This cover closes the motor end of a mirror spindle's housing and centres the encoder on the shaft; we build 150 a year. From the housing's end face (52 mm outside, 38 mm bore, four M2.5 threads on a 45 mm circle), the stator ends 3 mm inside and a nut 16 mm across flats ends 2 mm inside; the shaft comes out 8 mm thick to a shoulder 7 mm outside, which carries the code disc. The encoder's cap has a 29 mm bore, sits 5 mm outside the face and has two M2.5 screws 40 mm apart, and the shaft turns at 3,000 rpm.

An encoder that sits off centre reads a false angle, so the cover's main work is to pass the housing's centre on to the encoder. I turn it from 6061-T6, with a register on each side: a spigot of 37.97 mm, 2.5 mm long, in the housing, and a pilot of 28.97 mm, 1.5 mm high, in the encoder's cap. Both have 0.03 mm of play.

The spigot ends 0.5 mm before the stator, so the cover seats on the housing and not on the windings. It is bored to 26 mm, because the nut's corners, 18.5 mm across, turn inside it. Beyond that a 9 mm hole leaves 0.5 mm round the shaft and keeps most dust and grease away from the code disc. The pilot stops 0.5 mm short of the disc's shoulder.

The flange is 5 mm thick, and the encoder's two M2.5 threads go 4.5 mm deep into it, enough for 6 mm screws, which reach 4 mm in through the cap's 2 mm ears. The threads reach in to 18.75 mm from the axis and the spigot reaches out to 18.985 mm, so a tap that runs out past the flange would nick a plain spigot's side by about 0.2 mm, and a burr there would spoil the centring. I therefore turn a groove at the spigot's root, 1 mm wide and 37 mm across. The tap's three tapered threads come 0.85 mm past the flange and clear the groove's floor by 0.25 mm. This leaves 1 mm of the spigot at its full diameter, as much as the pilot has; the flange's face keeps the cover square. Deburr both holes where they leave that face, so that it seats flat.

The part in build123d (millimetres):

```python
"""Motor cap. z runs outward along the shaft; the housing's end face is at z = 94."""

import math
from typing import NamedTuple
from build123d import *

DOWN = (0, 0, -1)
UNDER_TOP = (Align.CENTER, Align.CENTER, Align.MAX)
PITCH = {2.5: 0.45, 3: 0.5, 4: 0.7, 5: 0.8, 6: 1}
CLEAR = {2.5: 2.9, 3: 3.4, 4: 4.5, 5: 5.5, 6: 6.6}
SINK = {3: 6.8, 4: 9, 6: 13.5}  # countersinks for ISO 10642
LEAD = 0.5
SLIP = 0.03


class Holes(NamedTuple):
    """Like holes: their mouths, the way into the piece, and kind: drill, flat, ream or tap."""
    places: list
    way: tuple
    d: float
    depth: float
    kind: str = "drill"
    blind: bool = False
    sink: float = 0

    @property
    def drilled(self):
        """How deep the drill's full diameter goes."""
        return self.depth + self.blind * (3 * PITCH[self.d] if self.kind == "tap" else 0)


class Turned(NamedTuple):
    """A round piece along z: contours as (diameter, z) points, grooves and inner reliefs as (diameter, from, to)."""
    outside: list
    inside: list = ()
    grooves: list = ()
    reliefs: list = ()


def stepped(*row, lead=LEAD, bore=False, sharp=None):
    """The contour z, diameter, z, diameter, ..., z, with a lead-in chamfer on each outside corner but the one at level sharp."""
    levels, sizes, sign, points = row[0::2], row[1::2], -1 if bore else 1, []
    for k, d in enumerate(sizes):
        first, last = (min(lead, max(sign * (d - sizes[n]), 0) / 6) if 0 <= n < len(sizes) else lead for n in (k - 1, k + 1))
        first, last = (round(c, 1) if c >= 0.25 and z != sharp else 0 for c, z in ((first, levels[k]), (last, levels[k + 1])))
        points += [(d - 2 * sign * first, levels[k]), (d, levels[k] + first)][not first:]
        points += [(d, levels[k + 1] - last), (d - 2 * sign * last, levels[k + 1])][:1 + bool(last)]
    return points


def circle_of(d, count, z, start=45):
    return [(d / 2 * math.cos(a), d / 2 * math.sin(a), z) for a in (math.radians(start + k * 360 / count) for k in range(count))]


def pair(dx, dy, z, centre=(0, 0)):
    return [(centre[0] + s * dx / 2, centre[1] + s * dy / 2, z) for s in (1, -1)]


def through(holes, grip, sunk=False):
    """The clearance holes in a piece, grip thick, that is screwed onto these tapped holes."""
    mouths = [tuple(Vector(p) - Vector(holes.way) * grip) for p in holes.places]
    return Holes(mouths, holes.way, CLEAR[holes.d], grip, sink=SINK[holes.d] if sunk else 0)


SPINDLE_BEARING = (10, 22, 6)  # 6900
SPINDLE_D, SPINDLE_BORE, SPINDLE_BEARING_W = SPINDLE_BEARING
SPINDLE_BEARING_Z = 33
SPINDLE_SPACER_L = 14
REAR_BEARING_Z = SPINDLE_BEARING_Z + SPINDLE_BEARING_W + SPINDLE_SPACER_L
MAGNET_Z = REAR_BEARING_Z + SPINDLE_BEARING_W + SPINDLE_SPACER_L
MAGNET_L = 14
STATOR_D = 38
END_TURNS = 4
STATOR_END = MAGNET_Z + MAGNET_L + END_TURNS
HOUSING_D = 52
HOUSING_END = 94
MOTOR_CAP_T = 5
TAIL_SHOULDER = 8
HOUSING_TAPS = Holes(circle_of(45, 4, HOUSING_END), DOWN, 2.5, 7, "tap", True)
MOTOR_CAP_Z, MOTOR_CAP_END, NUT_ROOM = STATOR_END + 0.5, HOUSING_END + MOTOR_CAP_T, 26
ENCODER_D = 33
ENCODER_WALL = 2
ENCODER_PILOT = 1.5
MOTOR_CAP = Turned(stepped(MOTOR_CAP_Z, STATOR_D - SLIP, HOUSING_END, HOUSING_D, MOTOR_CAP_END, ENCODER_D - 2 * ENCODER_WALL - SLIP, MOTOR_CAP_END + ENCODER_PILOT),
                   stepped(MOTOR_CAP_Z, NUT_ROOM, HOUSING_END, TAIL_SHOULDER + 1, MOTOR_CAP_END + ENCODER_PILOT, bore=True),
                   grooves=[(37, HOUSING_END - 1, HOUSING_END)])  # keeps the encoder's tap off the spigot
ENCODER_TAPS = Holes(pair(0, 40, MOTOR_CAP_END), DOWN, 2.5, MOTOR_CAP_T - 0.5, "tap", True)  # the tap's tapered end runs out in the groove


def half_section(turned):
    """What a turned piece is revolved from."""
    out = [(d / 2, z) for d, z in turned.outside]
    back = [(d / 2, z) for d, z in reversed(turned.inside)] or [(0, out[-1][1]), (0, out[0][1])]
    reach = max(r for r, _ in out)
    with BuildSketch(Plane.XZ) as section:
        Polygon(*out, *back, align=None)
        for d, z0, z1 in turned.grooves:
            with Locations((d / 2, z0)):
                Rectangle(reach, z1 - z0, align=Align.MIN, mode=Mode.SUBTRACT)
        for d, z0, z1 in turned.reliefs:
            with Locations((0, z0)):
                Rectangle(d / 2, z1 - z0, align=Align.MIN, mode=Mode.SUBTRACT)
    return section.sketch


def drill(*patterns):
    """Sinks these holes into the piece that is being built."""
    for holes in patterns:
        with Locations(*[Plane(p, z_dir=-Vector(holes.way)) for p in holes.places]):
            Cylinder(holes.d / 2, holes.depth, align=UNDER_TOP, mode=Mode.SUBTRACT)
            if holes.drilled > holes.depth:
                Cylinder((holes.d - PITCH[holes.d]) / 2, holes.drilled, align=UNDER_TOP, mode=Mode.SUBTRACT)
            if holes.sink:
                Cone(holes.d / 2, holes.sink / 2, (holes.sink - holes.d) / 2, align=UNDER_TOP, mode=Mode.SUBTRACT)


def make_turned(turned, *holes):
    with BuildPart() as piece:
        revolve(half_section(turned), Axis.Z)
        drill(*holes)
    return piece.part


result = make_turned(MOTOR_CAP, through(HOUSING_TAPS, MOTOR_CAP_T), ENCODER_TAPS)
```
